This is the long edge member of a printer's roof, front or rear. It lies on two posts and closes a frame with its neighbours. Distances are from its ends and its outer edge.
- Overall length 1984 mm, to match the frame below.
- Posts under each end: M5 threads 10 from the end, 10 and 70 from the outer edge.
- End rails: butt against the inner edge, 80 in from the outer edge. M5 threads in their ends lie 30 and 50 from this member's ends.
- Cross bar: butts against the inner edge at mid-length, with M5 threads 10 either side of the middle. It is fitted before the roof is joined.
- Roof sheet: lies flat on top, so nothing may stand up. It needs M5 threads 30 from the outer edge.
- Side window: M5 threads along the outer edge.
- Load: about 100 N of roof, spread out.
- Yearly need: 80.

A 20 x 80 slotted profile puts a slot under the roof sheet's screws and another along the outer edge for the window. It is 6063-T6, sawn to 1984 mm, drilled in a jig and anodised black.

Every screw head has to disappear. The four holes down into the posts and the four across to the end rails have counterbores 6 mm deep, just past the slot's floor at 5.5 mm. The cross screws run through the full width: an M5 x 85 less 74 mm of rail leaves 11 mm of thread in the end rail.

The cross bar is joined differently. Its button heads slide into the slot of the inner edge, and two 4.2 mm holes through the rail at mid-length let a 3 mm key reach them from outside.

CAD program (CadQuery, mm):

```python
"""Roof rail: it runs along z from one end; its outer edge is at x = 40 and its top at y = 10."""

import cadquery as cq

# the profile series
GRID, MOUTH, LIP, WIDE, KNEE, FLOOR, CORE, WEB = 20, 6.2, 1.5, 11, 3.2, 5.5, 4.2, 1.7
CLEAR, HEAD = 5.5, 8.5  # M5 cap screws
BOTH = (-1, 1)

FRAME_X = 992
HOOD_SINK = 6  # counterbores of the hood's butt joints
HOOD_WIDE = 4 * GRID
HOOD_X = FRAME_X - HOOD_WIDE
LENGTH = 2 * FRAME_X


def cells(count):
    return [(k - (count - 1) / 2) * GRID for k in range(count)]


def slot_corners():
    """A T-slot as (across, depth under the face)."""
    half = [(MOUTH / 2, -1), (MOUTH / 2, LIP), (WIDE / 2, LIP), (WIDE / 2, KNEE), (WIDE / 2 - FLOOR + KNEE, FLOOR)]
    return half + [(-a, d) for a, d in half[::-1]]


def hollow_corners():
    """The hollow between two cells."""
    h = GRID / 2
    neck, room, knee = GRID / 2 - WIDE / 2 - WEB, FLOOR, KNEE + 0.45 * WEB
    shoulder = h - knee - room + neck
    arm = [(room, shoulder), (neck, h - knee), (neck, h - WEB), (-neck, h - WEB), (-neck, h - knee), (-room, shoulder)]
    return arm + [(-a, -b) for a, b in arm]


w, h = HOOD_WIDE / 2, GRID / 2

slots = cq.Workplane("XY")
for side in BOTH:
    for x in cells(4):
        slots = slots.polyline([(x + a, side * (h - d)) for a, d in slot_corners()]).close()
    slots = slots.polyline([(side * (w - d), a) for a, d in slot_corners()]).close()
slots = slots.extrude(LENGTH)

hollows = cq.Workplane("XY")
for x in cells(3):
    hollows = hollows.polyline([(x + a, b) for a, b in hollow_corners()]).close()
hollows = hollows.extrude(LENGTH)

cores = cq.Workplane("XY").rarray(GRID, GRID, 4, 1).circle(CORE / 2).extrude(LENGTH)

bar = (
    cq.Workplane("XY")
    .rect(2 * w, 2 * h)
    .extrude(LENGTH)
    .edges("|Z")
    .fillet(LIP)
    .cut(slots)
    .cut(hollows)
    .cut(cores)
)

# joint screws, and holes for the key to the cross bar's screws
top = cq.Workplane("ZX", origin=(0, h, 0))
edge = cq.Workplane("YZ", origin=(w, 0, 0))
down = [(FRAME_X + s * (FRAME_X - GRID / 2), x) for x in cells(4)[::3] for s in BOTH]
across = [(0, FRAME_X + s * (HOOD_X + HOOD_WIDE / 2) + x) for s in BOTH for x in cells(2)]
access = [(0, FRAME_X + z) for z in cells(2)]

result = (
    bar.copyWorkplane(top)
    .pushPoints(down)
    .cboreHole(CLEAR, HEAD + 1, HOOD_SINK)
    .copyWorkplane(edge)
    .pushPoints(across)
    .cboreHole(CLEAR, HEAD + 1, HOOD_SINK)
    .copyWorkplane(edge)
    .pushPoints(access)
    .hole(CORE)
)
```
